- Carries a powered forearm and drives it at up to 22.5 N m through 120°.
- Datum: rear face of the rear bearing; z toward the arm, in mm.
- Two 25 x 37 x 7 bearings at z = 0 to 7 and 16.5 to 23.5, with a spacer between their inner rings.
- Gearmotor shaft, 12 mm, from its collar at z = -17.5 to z = 8, with a 4 x 4 x 20 key. It must pass torque only.
- Behind z = -3.5 only a 21 mm bore is free.
- Torque sensor, 44 mm in diameter, on a face at z = 31.5: four M3 on a 36 circle, and a 17 mm boss 2 long.
- Magnetic ring, 42 x 48 x 4, just behind that face.
- Frame pins on a 30 mm radius, 155° apart, reach z = 32 and end the swing. One is bare, 5 mm; the other wears a 10 mm buffer.
- Frame parts reach z = 23.7. Only the ring's read head and its holder go on to z = 31.5, from 24.3 mm off the axis, in the wider gap between the pins.
- Five a year.

Torque enters by a key and leaves by a flange, with a stop in between, so I make shaft, flange and stop lug in one piece of C45. The key presses its slot with 3,750 N / (1.5 x 16 mm²), about 160 MPa, which this steel takes without hardening.

It is turned from bar. The sleeve is 19.5 mm outside, to pass the 21 mm bore, and leaves 1.7 mm at the corners of the broached keyway. Its 12.05 mm bore lets the motor's shaft slide, with 0.5 mm free at its collar, so the bearings carry the arm and the gearhead only turns it. Both inner rings and their spacer are held between a shoulder in front and a circlip groove behind.

The flange is 7 mm thick. The mill cuts the ring's seat into its front 4.2 mm and leaves one lug reaching 33 mm from the axis. The pins are 155° apart and the swing is 120°, so the lug's faces meet them 35° apart. One face is a cradle for the bare pin, and the other is flat for the buffer.

The sensor covers the ring's inner 1 mm. In a seat just as deep as the ring, glue under the ring, or a ring slightly over 4 mm, would hold the sensor off the flange, so the seat is 0.2 mm deeper than the ring. That leaves 2.8 mm of flange behind it.

CAD program (OpenSCAD, mm):

```openscad
// Output shaft. z = 0 lies 11 mm behind the rear face of the rear bearing.

$fn = 144;
eps = 0.01;

SEAT = 0.01;
PLAY = 0.5;  // at the collar and at the end of the gearmotor's shaft
LEAD_IN = 0.3;
OUTPUT_BEARING = [25, 37, 7];  // bore, outer, width: 6805, static rating 2.6 kN; two carry the forearm, with 1.1 kN at peak torque and 1.4 kN at 100 N across the wrist
SHOULDER = 1.25;  // radial, on one ring only
ELBOW_STOP_R = 30;
ELBOW_STOP_ANGLES = [29, -126];
ELBOW_PIN = [5, 18];  // two pins end the forearm's swing at 0 and 120 degrees of flexion
BUFFER = [ELBOW_PIN[0], 10, 8];
POSITION_SHAFT = [12, 29.5];
POSITION_COLLAR = 4;
POSITION_FACE = -10.5;
KEY = 4;
KEYWAY_TO = 7.8;
OUTPUT_Z = [11, 27.5];
PULLEY_NOSE = OUTPUT_Z[1] + OUTPUT_BEARING[2];
SHAFT_END = POSITION_FACE + POSITION_SHAFT[1];
COLLAR_TOP = POSITION_FACE + POSITION_COLLAR;
SLEEVE_R = 9.75;
SLEEVE_BORE = POSITION_SHAFT[0] + 0.05;
SLEEVE_START = COLLAR_TOP + PLAY;
SLEEVE_END = SHAFT_END + PLAY;
RECESS_R = 8.5;
CIRCLIP_GROOVE = [23.9, 1.3];
SEAT_START = OUTPUT_Z[0] - 3;
FLANGE_R = 21;
FLANGE_Z = [35.5, 42.5];
RING_R = 24;
RING_W = 4;
RING_SINK = 0.2;  // room for glue and a thick ring, so that the sensor seats on the flange and not on the ring
RING_Z = FLANGE_Z[1] - RING_W - RING_SINK;  // floor of the ring's seat
DISC_R = 22.5;
ELBOW_LUG_R = 33;
CRADLE_R = 2.6;
RING_ROOM = 1;  // a lug on the flange meets the buffer, or cradles the other stop pin
SENSOR_PCD = 36;
SENSOR_SCREW = 3;
CUTTER_R = 3.2;
UPPER_ANGLE = 7.5;
FLEXION = 120;

function polar(radius, angle, centre = [0, 0]) =
    centre + radius * [cos(angle), sin(angle)];

// As turned: the lug, its disc and the magnet ring's seat are still a full collar.
module output_profile() {
    seat = (OUTPUT_BEARING[0] + SEAT) / 2;
    bore = SLEEVE_BORE / 2;
    outside = [
        [SLEEVE_R - LEAD_IN, SLEEVE_START],
        [SLEEVE_R, SLEEVE_START + LEAD_IN],
        [SLEEVE_R, SEAT_START],
        [seat - LEAD_IN, SEAT_START],
        [seat, SEAT_START + LEAD_IN],
        [seat, PULLEY_NOSE],
        [seat + SHOULDER, PULLEY_NOSE],
        [seat + SHOULDER, FLANGE_Z[0]],
        [ELBOW_LUG_R, FLANGE_Z[0]],
        [ELBOW_LUG_R, FLANGE_Z[1]]
    ];
    inside = [
        [RECESS_R + LEAD_IN, FLANGE_Z[1]],
        [RECESS_R, FLANGE_Z[1] - LEAD_IN],
        [RECESS_R, SLEEVE_END],
        [bore, SLEEVE_END],
        [bore, SLEEVE_START + LEAD_IN],
        [bore + LEAD_IN, SLEEVE_START]
    ];
    polygon(concat(outside, inside));
}

// The disc under the magnet ring, and its lug, with a cradle for the bare pin
// and a flat face for the buffer; x runs across the forearm.
module elbow_lug() {
    // where each pin meets the lug
    straight = ELBOW_STOP_ANGLES[0] + UPPER_ANGLE;
    bent = ELBOW_STOP_ANGLES[1] + UPPER_ANGLE + FLEXION;
    centre = polar(CRADLE_R - ELBOW_PIN[0] / 2 - 0.02, bent - 90, polar(ELBOW_STOP_R, bent));
    root = polar(CRADLE_R, bent + 140, centre);
    tip = polar(CRADLE_R, bent + 60, centre);
    aside = BUFFER[1] / 2 + 0.02;
    heel = polar(aside, straight - 90, polar(sqrt(pow(DISC_R, 2) - pow(aside, 2)), straight));
    toe = polar(aside, straight - 90, polar(ELBOW_LUG_R + 1.5, straight));

    difference() {
        union() {
            // the cutter rounds the two corners between disc and lug
            offset(r = -CUTTER_R) offset(delta = CUTTER_R) {
                circle(DISC_R);
                polygon([[0, 0], polar(DISC_R, bent - 9), root, toe, heel]);
            }
            polygon([[DISC_R, 0], root, tip, polar(3.5, bent, tip), toe]);
        }
        translate(centre) circle(CRADLE_R);
    }
}

module ring_seat() {
    rim = FLANGE_R - 0.02;
    room = RING_R + RING_ROOM;
    top = FLANGE_Z[1];
    rotate_extrude()
        polygon([
            [rim, RING_Z],
            [room, RING_Z],
            [room, top + eps],
            [rim - LEAD_IN - eps, top + eps],
            [rim, top - LEAD_IN]
        ]);
}

module circlip_groove() {
    rotate_extrude()
        translate([CIRCLIP_GROOVE[0] / 2, OUTPUT_Z[0] - CIRCLIP_GROOVE[1]])
            square([1, CIRCLIP_GROOVE[1]]);
}

difference() {
    rotate_extrude() output_profile();

    // around the disc and its lug
    translate([0, 0, FLANGE_Z[0] - eps])
        linear_extrude(FLANGE_Z[1] - FLANGE_Z[0] + 2 * eps)
            difference() {
                circle(ELBOW_LUG_R + 3);
                elbow_lug();
            }

    ring_seat();  // the magnet ring's seat
    circlip_groove();  // the circlip's groove

    // keyway
    translate([0, -KEY / 2, SLEEVE_START - eps])
        cube([KEYWAY_TO, KEY, SLEEVE_END - SLEEVE_START + 2 * eps]);

    // sensor screws
    for (a = [0:90:270])
        translate(concat(polar(SENSOR_PCD / 2, a + 22.5), [FLANGE_Z[0] - eps]))
            cylinder(d = SENSOR_SCREW, h = FLANGE_Z[1] - FLANGE_Z[0] + 2 * eps);
}
```
